The control strip on a server's black front panel needs a covering that hides two standoff ends and gives the buttons, sockets and lamps a clean surround. It will be touched daily and wiped now and then.

It lies in a recess with a flat floor of 101 x 30, corner radius 2.5, 0.5 deep, and should end flush with the panel. Positions are from the recess's middle:

- standoff ends, 4.2 across, at (±44, 0), to be hidden
- USB socket collars, 14.5 x 7, at (±30.3, -0.5), ending 0.3 below the panel's face
- push buttons, 7.6 square, at (±10, 5.6), moving 0.25 in and out
- round lamps, 3 across, at x ±5 and ±15, y -5

There is no load except fingers. The panel is powder-coated steel. 3,000 a year.

Polycarbonate film, 0.5 mm thick with its adhesive (about 0.38 and 0.12 mm), fills the recess flush and stands wiping and fingernails. It is self-adhesive, so no fixing shows. At 3,000 a year a steel-rule die cuts outline and windows in one stroke.

The outline is 100.6 x 29.6 mm with corners of 2.5 mm. That leaves 0.2 mm all round, so the film can be laid by hand without riding up the recess's edge.

Each window follows what stands in it. The buttons get 0.4 mm a side, because they move and must not rub. The USB collars end within the film's thickness, so their windows are 15.2 x 7.6 mm, about 0.3 mm clear. The lamps stand still and have holes of 3.6 mm, 0.3 mm clear. Holes of 3.2 mm would hide the edge of the panel's own 3.4 mm holes, but with only 0.1 mm clear they are too tight: the film can lie 0.2 mm off each way, 0.28 mm diagonally, and a lamp would then catch its edge and lift it. The price of the larger holes is a ring of black panel that shows round each lamp, 0.1 mm wide where the film lies true.

There are no holes at ±44, so the film covers the standoff ends. The corners of the windows are rounded, since a sharp corner in film is where a tear starts.

CAD program (FreeCAD, mm):

```python
"""Overlay. The recess's middle lies at x = 0, z = 51; the film's face is at y = 0, its back at y = 0.5."""

import FreeCAD as App
import Part
from FreeCAD import Vector

SIDES = (-1, 1)
PAD_Z, PAD_W, PAD_H, PAD_R, PAD_T = 51, 101, 30, 2.5, 0.5  # overlay and its recess
USBS, USB_CUT = [(s * 30.3, 50.5) for s in SIDES], (15.2, 7.6)  # USB type A
KEYS = [(s * 10, 56.6) for s in SIDES]
KEY = 7.6
LAMPS, LAMP = [(x, 46) for x in (-15, -5, 5, 15)], 3


def rounded(points, width, height, radius):
    """Plates with rounded corners, as thick as the overlay."""
    plates = []
    for x, z in points:
        corner = Vector(x - width / 2, 0, z - height / 2)
        box = Part.makeBox(width, PAD_T, height, corner)
        edges = [e for e in box.Edges if abs(e.Curve.Direction.y) > 0.99]
        plates.append(box.makeFillet(radius, edges))
    return plates


overlay = rounded([(0, PAD_Z)], PAD_W - 0.4, PAD_H - 0.4, PAD_R)[0]
openings = (
    rounded(USBS, *USB_CUT, 0.5)
    + rounded(KEYS, KEY + 0.8, KEY + 0.8, 1.2)
    + [
        Part.makeCylinder(LAMP / 2 + 0.3, PAD_T, Vector(x, 0, z), Vector(0, 1, 0))
        for x, z in LAMPS
    ]
)

result = overlay.cut(openings)
Part.show(result)
```
